Design the front end of a long tubular drive shaft in a robot's forearm. The wrist, with its own shaft, is pushed on from the front, where nobody can see the joint, and must come off again years later.

The datum is the front end of our tube: 44.45 mm outside, 1.5 wall. This piece is welded to it. The wrist's shaft carries 34 involute teeth of module 1 with a pressure angle of 20 degrees, 36 mm over the tips, from 18 to 40 mm ahead of the datum; the first 6 mm are tapered. Bearings of 45 and 50 mm bore are later slid over this piece onto the shaft. Another shaft, 28.6 mm in diameter, turns inside it.

It carries 18 N m rated and 46 at the peak, reversing, at about 1,600 rpm, with assembly paste as its only lubricant. 1,500 a year.

The teeth must be hard and the weld must not, so the length follows from keeping them apart. The piece runs 48 mm ahead of the tube: 16 mm of soft neck next to the weld, then 32 mm round the wrist shaft's teeth.

It is turned from 16MnCr5, broached right through, and case-hardened in front of the neck. The bore is 33 mm before broaching, which leaves over 2 mm round the inner shaft.

The outside is 44.45 mm, flush with the tube. Once the weld is dressed, even the 45 mm bearing slides over. For the same reason it can't have a socket round the tube. A 41.35 mm plug, 12 mm long, goes inside instead and centres the joint for welding.

With half the teeth bearing over 16 mm of full length, the peak pressure is 46,000 / (17 × 17 × 1.5 × 16), about 7 MPa. That is low enough for a spline that is only packed with paste.

The part in FreeCAD (millimetres):

```python
"""J5 coupling."""

import math
import FreeCAD as App
import Part
from FreeCAD import Vector

LEAD_IN = 0.5


def polar(r, angle):
    return r * math.cos(math.radians(angle)), r * math.sin(math.radians(angle))


def turned(profile):
    """The solid of revolution of the points (diameter, z) about the z axis."""
    points = [Vector(d / 2, 0, z) for d, z in profile]
    outline = Part.makePolygon(points + points[:1])
    return Part.Face(outline).revolve(Vector(0, 0, 0), Vector(0, 0, 1), 360)


def gap_angle(module, teeth, r):
    """Half the angle, in degrees, of the gap between two 20 degree involute teeth at the radius r."""
    pitch_r, involute = module * teeth / 2, lambda a: math.tan(a) - a
    base = pitch_r * math.cos(math.radians(20))
    return math.degrees(math.pi * module / 4 / pitch_r - involute(math.radians(20)) + involute(math.acos(min(base / r, 1))))


def hub_outline(m, count):
    """What the broach takes out of the hub."""
    half = 180 / count
    flank = [(r, half - gap_angle(m, count, r)) for r in (m * (count / 2 + up) for up in (-0.55, 0, 0.55, 1.15))]
    return [polar(r, 2 * half * k + side * a) for k in range(count) for side in (-1, 1) for r, a in flank[::-side]]


TUBE_D, WALL = 44.45, 1.5
SOCKET = 12
IN_TUBE = TUBE_D - 2 * WALL - 0.1
MODULE, TEETH = 1, 34
HUB_BORE = math.ceil(2 * MODULE * (TEETH - 1)) / 2  # the bore of a hub that slides on the teeth as a spline
SOFT_NECK = 16  # between the weld and the hardened spline

length = SOFT_NECK + 32

# It must pass through the bearings, go into its tube, and have its weld dressed flush.
e = LEAD_IN
outside = [
    (IN_TUBE - 2 * e, -SOCKET),
    (IN_TUBE, -SOCKET + e),
    (IN_TUBE, 0),
    (TUBE_D - 2 * e, 0),
    (TUBE_D, e),
    (TUBE_D, length - e),
    (TUBE_D - 2 * e, length),
]
inside = [
    (HUB_BORE + 2 * e, length),
    (HUB_BORE, length - e),
    (HUB_BORE, -SOCKET + e),
    (HUB_BORE + 2 * e, -SOCKET),
]
part = turned(outside + inside)

points = [Vector(x, y, -SOCKET) for x, y in hub_outline(MODULE, TEETH)]
broach = Part.Face(Part.makePolygon(points + points[:1])).extrude(Vector(0, 0, SOCKET + length))

result = part.cut(broach)
Part.show(result)
```
